- Job: inside a fan-cooled power supply, stop air from slipping over two transformers instead of through the heat sink's fins, bar the way over them to the mains side, and insulate the metal cover above a 390 V capacitor.
- Datum: rear face x = 0, centreline y = 0, underside z = 0. Air flows towards +x.
- Cover's inner face: z 40.24.
- Transformers: tops at z 34.6, both crossing x 49, together from y −37.5 to 16.
- Heat sink: fins begin at y 21.
- Left side wall: inner face y −39.9.
- Capacitor: centre (88, −24), 25.4 across, top z 36.6.
- A sleeve of fan leads, 5 across, runs along x at y −3.5, z 37.1.
- The cover goes on last, from above. Flame-retardant, 20,000 a year.

The gap to shut is 5.6 mm high, and the cover comes down over it blind, so the part travels with the cover: a self-adhesive film stuck inside it. Polycarbonate V0, 0.43 mm thick, insulates, resists flame and folds; it is die-cut, and both flaps are bent in one stroke.

The flaps hang at x 49, over both transformers, and end at z 35.1. The 0.5 mm left above the cores lets the cover close without pressing on them. They span y −39 to 20, which leaves 1 mm to the fins, so the air turns towards the sink.

Between the flaps a 5.6 mm gap passes the sleeve with 0.3 mm a side. That is why there are two flaps instead of one.

The flat part runs on to x 104, past the capacitor's far edge at 100.7, and so covers the whole can. Its free corners are rounded to 2 mm and the flaps' to 1 mm.

The part in FreeCAD (millimetres):

```python
"""Baffle. A film on the cover, over the bulk capacitor; its flaps shut the way over the transformers and turn the air into the fins"""

import math

import FreeCAD as App
import Part
from FreeCAD import Vector

H = 41
T = 0.76  # sheet
PLAY = 0.3
FAN = 40
FAN_Y = 19
PCB = 1.6
MAIN_Z = 5
TOP = MAIN_Z + PCB
FOIL = 0.43
FOIL_R = 1
CORE_H = 28  # height of both transformers above the main board's top
SLEEVE_D = 5
SLEEVE_Y = FAN_Y - (FAN + SLEEVE_D) / 2
BAFFLE_X, BAFFLE_Y, BAFFLE_Z = (49, 104), (-39, 20), TOP + CORE_H + 0.5


roof, take, (x0, x1), (y0, y1) = H - T, FOIL + FOIL_R, BAFFLE_X, BAFFLE_Y
film = Part.makeBox(x1 - x0 - take, y1 - y0, FOIL, Vector(x0 + take, y0, roof - FOIL))
corners = [
    e for e in film.Edges
    if e.CenterOfMass.x > x1 - 0.01 and abs(e.tangentAt(e.FirstParameter).z) > 0.9
]
film = film.makeFillet(2, corners)

# each flap with its bend, drawn from the side
bend_x, bend_z = x0 + take, roof - take
s = math.sqrt(0.5)
for a, b in ((y0, SLEEVE_Y - SLEEVE_D / 2 - PLAY), (SLEEVE_Y + SLEEVE_D / 2 + PLAY, y1)):
    p1 = Vector(x0, a, BAFFLE_Z)
    p2 = Vector(x0, a, bend_z)
    p3 = Vector(bend_x, a, roof)
    p4 = Vector(bend_x, a, roof - FOIL)
    p5 = Vector(x0 + FOIL, a, bend_z)
    p6 = Vector(x0 + FOIL, a, BAFFLE_Z)
    outer = Part.Arc(p2, Vector(bend_x - take * s, a, bend_z + take * s), p3)
    inner = Part.Arc(p4, Vector(bend_x - FOIL_R * s, a, bend_z + FOIL_R * s), p5)
    profile = Part.Wire([
        Part.LineSegment(p1, p2).toShape(),
        outer.toShape(),
        Part.LineSegment(p3, p4).toShape(),
        inner.toShape(),
        Part.LineSegment(p5, p6).toShape(),
        Part.LineSegment(p6, p1).toShape(),
    ])
    flap = Part.Face(profile).extrude(Vector(0, b - a, 0))
    corners = [
        e for e in flap.Edges
        if e.CenterOfMass.z < BAFFLE_Z + 0.01 and abs(e.tangentAt(e.FirstParameter).x) > 0.9
    ]
    film = film.fuse(flap.makeFillet(1, corners))

result = film.removeSplitter()
Part.show(result)
```
